Close the inner bearing of an undriven rail-cart wheel against dust and keep its grease in. The bearing must stay free to float along the axle. All depths are measured into the housing from its cover face.

- Housing: face 190 mm across, bore 130 G7, six M10 threads on a 162 mm circle.
- Outer ring of the bearing: 130 mm outside, its face 21.5 deep. It must be able to move 1.5 mm toward the cover, but not much more.
- Turning inside: a lock nut and tab washer, up to 104 mm across. The axle ends 3.5 deep.
- Frame plates pass 121 mm from the axle on two sides.
- No thrust in normal running; scale and knocks from outside.
- Quantity: 120 a year.

The float sets the one length that matters. A spigot reaches 19.9 mm into the bore and stops 1.6 mm short of the outer ring, so the bearing can move its 1.5 mm and hardly further. At 129.9 mm the spigot also centres the cover.

Inside, it is hollowed to 114 mm, which leaves 5 mm round the tab washer. The hollow runs 6 mm into the cover, so the axle's end has 9.5 mm of room. The closed bottom is still 17 mm thick and shrugs off knocks.

The flange is 200 mm across and 20 mm thick. It overlaps the round of the housing's face by 5 mm and stays 21 mm clear of the frame. Six countersunk holes let the M10 heads lie flush, where scale can't lodge round them.

Every face is round, so I turn it from cast-iron bar and drill it. At 120 a year that saves a pattern.

The model, in build123d:

```python
"""Inner cover. Z = 0 is the face that seats on the housing, and Z points out of it, so depths into the housing are negative."""

import math
from build123d import *

BEARING_D, BEARING_W, BEARING_AT, FLOAT = 130, 31, 80, 1.5
LEAD_IN = 1
HOUSING_AT = 62
HOUSING_W = 72
STUB_SEAL_D, STUB_SEAL_W, STUB_HOLE = 85, 10, 68  # only for a cover with a shaft and seal through it; not used here
COVER_D, COVER_T, COVER_BREAK, CROWN_D, CROWN_H, CROWN_RUN = 200, 20, 3, 134, 3, 6
SPIGOT_D, POCKET_D, POCKET_H = BEARING_D - 0.1, 114, 6
SPIGOT_L = HOUSING_AT + HOUSING_W - BEARING_AT - BEARING_W - 0.1
COVER_PCD = 162
COVER_SCREWS = 6
COVER_START = 45
COVER_SINK = 22.4


def ring(diameter, count, start=0):
    return [(diameter / 2 * math.cos(a), diameter / 2 * math.sin(a)) for a in (math.radians(start + 360 * k / count) for k in range(count))]


def section(*points):
    """Half of a round piece's section, from (diameter, z) points."""
    with BuildSketch(Plane.XZ) as half:
        Polygon(*[(d / 2, z) for d, z in points], align=None)
    return half.sketch


COVER_HOLES = ring(COVER_PCD, COVER_SCREWS, COVER_START)
FLOAT_SPIGOT = SPIGOT_L - 2 * FLOAT
spigot = FLOAT_SPIGOT
sealed = False

top = COVER_T + CROWN_H
middle = [(STUB_HOLE, top), (STUB_HOLE, POCKET_H + STUB_SEAL_W), (STUB_SEAL_D, POCKET_H + STUB_SEAL_W), (STUB_SEAL_D, POCKET_H + LEAD_IN), (STUB_SEAL_D + 2 * LEAD_IN, POCKET_H)] if sealed else [(0, top), (0, POCKET_H)]
with BuildPart() as lid:
    revolve(section((POCKET_D, POCKET_H), (POCKET_D, -spigot), (SPIGOT_D - 2 * LEAD_IN, -spigot), (SPIGOT_D, LEAD_IN - spigot), (SPIGOT_D, 0), (COVER_D, 0), (COVER_D, COVER_T - COVER_BREAK),
                    (COVER_D - 2 * COVER_BREAK, COVER_T), (CROWN_D, COVER_T), (CROWN_D - 2 * CROWN_RUN, top), *middle), axis=Axis.Z)
    with Locations(*[(x, y, COVER_T) for x, y in COVER_HOLES]):
        CounterSinkHole(11 / 2, COVER_SINK / 2, counter_sink_angle=90)

result = lid.part
```
